- Purpose: the moving hinge half that joins a drone's thin canopy to its nose bracket.
- Datum: the middle of the pivot axis, which runs across the aircraft.
- Bracket: two cheeks, 40.6 mm apart inside.
- Two friction hinges, 1.3 N m each. Their 5 mm shafts reach 16 mm inward from the cheeks and have a flat 1.8 mm from centre.
- Canopy: a curved skin 0.7 mm thick, its outside 7 mm ahead of the pivot at 24 mm up and 10 mm behind it at 63 mm up. Four M3 screws come through it at 37 mm to each side, 26 and 39 mm up.
- Two stiffening ribs run back under the canopy, their outer faces 17.85 mm from the middle.
- Swing: 82°. The bracket's stops, 6 to 22 mm to each side, then lie 3.5 mm above a line pointing 33° down toward the tail.
- Outdoors; 100 a year.

The hinges' 2.6 N m must spread into a skin that is only 0.7 mm thick and curved both ways. A printed PA12 piece can copy that curve exactly, and 100 a year don't justify a mould.

A plate 90 mm wide lies against the inside of the nose and takes the four screws in threaded inserts, in 4 mm holes. Between the screws it is thinned to save weight. Two horns, 2 mm thick, rise from the knuckle to 90 mm above the pivot. Their inner faces give the ribs a bonding surface, so most of the torque goes into the ribs and not the skin.

The knuckle is 40 mm wide, which leaves 0.3 mm at each cheek. Its bore has the shafts' flat and 0.1 mm all round for adhesive. A finger 7 mm thick, as wide as the knuckle, reaches 17 mm from the pivot and meets the bracket's stops at 82°, so the screws and skin aren't the stop.

CAD program (CadQuery, mm):

```python
"""Canopy leaf, drawn in the aircraft's frame: the middle of the pivot axis is at (0, -288, 718), the nose points to -y and z is up."""

import math
import cadquery as cq

CANOPY_WALL = 0.7
CANOPY_BASE = 700
CANOPY_TOP = 887
CANOPY_ROWS = [  # the nose: middle, panel, shoulder and blend
    ((-306, CANOPY_BASE), (79, -302, CANOPY_BASE), (126, -250, CANOPY_BASE), 4),
    ((-296, 742), (84, -289, 742), (163, -186, 762), 4),
    ((-279, 780), (93, -271, 780), (169, -166, 785), 4),
    ((-250, 826), (104, -238, 824), (167, -136, 836), 4),
    ((-205, 872), (116, -190, 868), (165, -112, 857), 4),
    ((-150, CANOPY_TOP), (116, -135, 882), (165, -60, 857), 4),
]
SKIN_SPANS = [(0.7, 1), (0, 1), (0, 0.3)]  # the shares of the left, middle and right patches that the leaf can reach
SKIN_STEPS = 20  # steps between the points along each side of a patch
CANOPY_PIVOT = (-288, 718)
KNUCKLE_R = 7
KNUCKLE_HALF = 20
SPINDLE_D = 5
SPINDLE_FLAT = 1.8
HINGE_GAP = 0.3
HINGE_GLUE = 0.1
CANOPY_SCREWS, SMALL_INSERT = [(x, z) for x in (-37, 37) for z in (744, 757)], (4, 3, 4)  # outside, thread and length
HORN_X, CANOPY_RIB_T, HORN_EDGE = 18, 2, [(-282, 730), (-264, 748), (-246, 790), (-246, 808), (-300, 808)]  # the horns' inner faces; a horn is as thick as a rib


def canopy_net(wall):
    """The net's corners, row by row from the left side to the right; with a wall, moved in by so much."""
    net = []
    for middle, panel, shoulder, blend in CANOPY_ROWS:
        middle, panel, shoulder = cq.Vector(0, *middle), cq.Vector(*panel), cq.Vector(*shoulder)
        near = lambda corner, other: corner + (other - corner).normalized() * (2 * blend)
        eave = near(panel, middle)
        crown = (middle * 4 - cq.Vector(0, eave.y, eave.z)) * (1 / 3)
        right = [eave, panel, near(panel, shoulder)]
        net.append([*[cq.Vector(-p.x, p.y, p.z) for p in right[::-1]], crown, *right])

    def moved(k, i):
        facets = [(k + dk, i + di, dk * di) for dk in (1, -1) for di in (1, -1) if 0 <= k + dk < len(net) and 0 <= i + di < len(net[k])]
        normals = [(net[m][n] - net[k][i]).cross(net[k][n] - net[m][i]).normalized() * hand for m, n, hand in facets]
        total = sum(normals, cq.Vector())
        way = cq.Vector(total.x, total.y, total.z if len(facets) == 4 else 0)
        return net[k][i] + way * (wall * len(normals) / sum(way.dot(normal) for normal in normals))

    return [[moved(k, i) for i in range(len(row))] for k, row in enumerate(net)]


def rounded(corners):
    """The control points of the parabolas that round each inner corner, from the middle of one side to the middle of the next."""
    ends = [corners[0], *[(a + b) * 0.5 for a, b in zip(corners[1:], corners[2:-1])], corners[-1]]
    return list(zip(ends, corners[1:], ends[1:]))


def on_parabola(controls, t):
    """The point at a share t of the way along a parabola."""
    a, b, c = controls
    return a * (1 - t) ** 2 + b * (2 * t * (1 - t)) + c * t ** 2


def skin_patch(patch, start, end):
    """A face of the skin, from one share of the way across its patch to another."""
    shares = [step / SKIN_STEPS for step in range(SKIN_STEPS + 1)]
    points = [
        [on_parabola([on_parabola(line, v) for line in patch], start + (end - start) * u) for v in shares]
        for u in shares
    ]
    return cq.Face.makeSplineApprox(points, tol=1e-4, minDeg=3, maxDeg=8)


def canopy_skin(wall=0):
    """The skin of the canopy's nose; with a wall, its inside."""
    columns = list(zip(*map(rounded, canopy_net(wall))))[1:4]
    faces = []
    for column, span in zip(columns, SKIN_SPANS):
        strip = [rounded(line)[:3] for line in zip(*column)]
        faces += [skin_patch(patch, *span) for patch in zip(*strip)]
    return faces[0].fuse(*faces[1:], tol=1e-3)


def canopy_screw_places():
    """Planes on the nose's outer skin, square to it."""
    skin = canopy_skin()
    places = []
    for x, z in CANOPY_SCREWS:
        line = cq.Edge.makeLine(cq.Vector(x, -400, z), cq.Vector(x, -200, z)).split(skin)
        hit = sorted(line.Vertices(), key=lambda v: v.Y)[1]
        face = min(skin.Faces(), key=lambda f: f.distance(hit))
        places.append(cq.Plane(hit.Center(), None, face.normalAt(hit.Center())))
    return places


def about_pivot(radius, angle, across=0):
    """A point (y, z) near the canopy's pivot."""
    c, s = math.cos(math.radians(angle)), math.sin(math.radians(angle))
    return (CANOPY_PIVOT[0] + radius * c - across * s, CANOPY_PIVOT[1] + radius * s + across * c)


FINGER_ANGLE, FINGER_L, FINGER_HALF = -115, 17, 3.5  # the leaf's finger meets the bracket when the canopy is open


def slab(points, half):
    """A prism through corners (y, z), reaching as far to either side."""
    return cq.Workplane("YZ").polyline(points).close().extrude(half, both=True)


leaf = (
    slab([(-300, 738), (-284, 735), (-274, 762), (-292, 767)], 45)
    .union(slab([about_pivot(KNUCKLE_R, 180), about_pivot(KNUCKLE_R, 0), (-282, 740), (-292, 740)], KNUCKLE_HALF))
    .cut(slab([(-286, 744), (-270, 738), (-270, 770), (-281, 770)], 31))  # thinned between its screws
)
for x in (HORN_X, -HORN_X - CANOPY_RIB_T):
    horn = (
        cq.Workplane("YZ", origin=(x, 0, 0))
        .polyline([CANOPY_PIVOT, *HORN_EDGE, (-300, 740)])
        .close()
        .extrude(CANOPY_RIB_T)
    )
    leaf = leaf.union(horn)

# trimmed to the inside of the canopy
pieces = leaf.val().split(canopy_skin(CANOPY_WALL)).Solids()
leaf = cq.Workplane(obj=max(pieces, key=lambda piece: piece.Volume()))

knuckle = cq.Workplane("YZ", origin=(0, *CANOPY_PIVOT)).circle(KNUCKLE_R).extrude(KNUCKLE_HALF, both=True)
finger = slab(
    [
        about_pivot(0, FINGER_ANGLE, -FINGER_HALF),
        about_pivot(FINGER_L, FINGER_ANGLE, -FINGER_HALF),
        about_pivot(FINGER_L, FINGER_ANGLE, FINGER_HALF),
        about_pivot(0, FINGER_ANGLE, FINGER_HALF),
    ],
    KNUCKLE_HALF,
)
leaf = leaf.union(knuckle.union(finger))

# the spindle's bore, with a flat toward -z
bore_r, bore_flat = SPINDLE_D / 2 + HINGE_GLUE, SPINDLE_FLAT + HINGE_GLUE
flat_half = math.sqrt(bore_r ** 2 - bore_flat ** 2)
spindle = (
    cq.Workplane("YZ", origin=(0, *CANOPY_PIVOT))
    .moveTo(-flat_half, -bore_flat)
    .threePointArc((0, bore_r), (flat_half, -bore_flat))
    .close()
    .extrude(KNUCKLE_HALF + HINGE_GAP, both=True)
)
leaf = leaf.cut(spindle)

for place in canopy_screw_places():
    leaf = leaf.cut(cq.Workplane(place).circle(SMALL_INSERT[0] / 2).extrude(15, both=True))

result = leaf
```
